Behind the entrance slit of a monochromator, one of three glass filters, 8 mm across and 2 mm thick, or none at all, must be brought into the beam by a small stepper motor. The motor's 3 mm shaft has a flat and lies 17 mm from the beam, parallel to it; 11 mm of shaft is free beyond a fixed magnetic switch, whose tip is also 17 mm from the shaft. The switch has to find one zero position from a 3 x 2 mm magnet at about 2 mm. The beam is up to 5 mm across at the filter. A second beam passes 39 mm from the shaft, and a turning table behind leaves 16 mm from the switch's tip. Stray light spoils the readings. The reader is built 1,200 times a year.

Four states, three filters and a clear path, call for four places 90° apart on a disc. It is turned from 6061 and its bore reamed in the same chucking, so the disc runs true; black anodising cuts reflections.

The places lie on a 17 mm radius to meet the beam. A 46 mm disc leaves about 2 mm of metal outside each 8.1 mm hole and stays 16 mm short of the second beam. The disc is 3 mm thick, so the 2 mm filters sit below both faces and are bonded by their edges. The fourth hole stays empty.

The magnet's hole is on the same radius, halfway between two of the four places. It therefore passes the switch without taking a filter's place, and one magnet gives one zero a turn.

A hub 10 mm across and 6 mm long carries an M3 set screw that bears on the shaft's flat. Disc and hub together are 9 mm long, so with the 2 mm gap to the switch they end 5 mm short of the turning table.

CAD program (FreeCAD, mm):

```python
"""Filter wheel. The origin is on the shaft's axis in the disc's plain face, 2 mm from the switch's tip; z points away from the switch, toward the turning table."""

import math
import FreeCAD as App
import Part
from FreeCAD import Vector

MAGNET = (3, 2)
WHEEL_R = 17
WHEEL_D = 46
WHEEL_T = 3
WHEEL_HUB = (10, 6)
FILTER_D = 8
X = Vector(1, 0, 0)


def ring(radius, count):
    return [(radius * math.cos(k * math.tau / count), radius * math.sin(k * math.tau / count)) for k in range(count)]


WHEEL_INDEX = ring(WHEEL_R, 8)[1]


def disc(d, z0, z1, point=(0, 0)):
    return Part.makeCylinder(d / 2, z1 - z0, Vector(point[0], point[1], z0))


part = disc(WHEEL_D, 0, WHEEL_T)
part = part.fuse(disc(WHEEL_HUB[0], 0, WHEEL_T + WHEEL_HUB[1])).removeSplitter()
part = part.cut(disc(3.02, -1, WHEEL_T + WHEEL_HUB[1] + 1))
for point in ring(WHEEL_R, 4):
    part = part.cut(disc(FILTER_D + 0.1, -1, WHEEL_T + 1, point))
part = part.cut(disc(MAGNET[0] + 0.1, -1, WHEEL_T + 1, WHEEL_INDEX))

# cross hole through both sides of the hub
start = Vector(-WHEEL_HUB[0] / 2 - 1, 0, WHEEL_T + WHEEL_HUB[1] / 2)
part = part.cut(Part.makeCylinder(3 / 2, WHEEL_HUB[0] + 2, start, X))

result = part
Part.show(result)
```
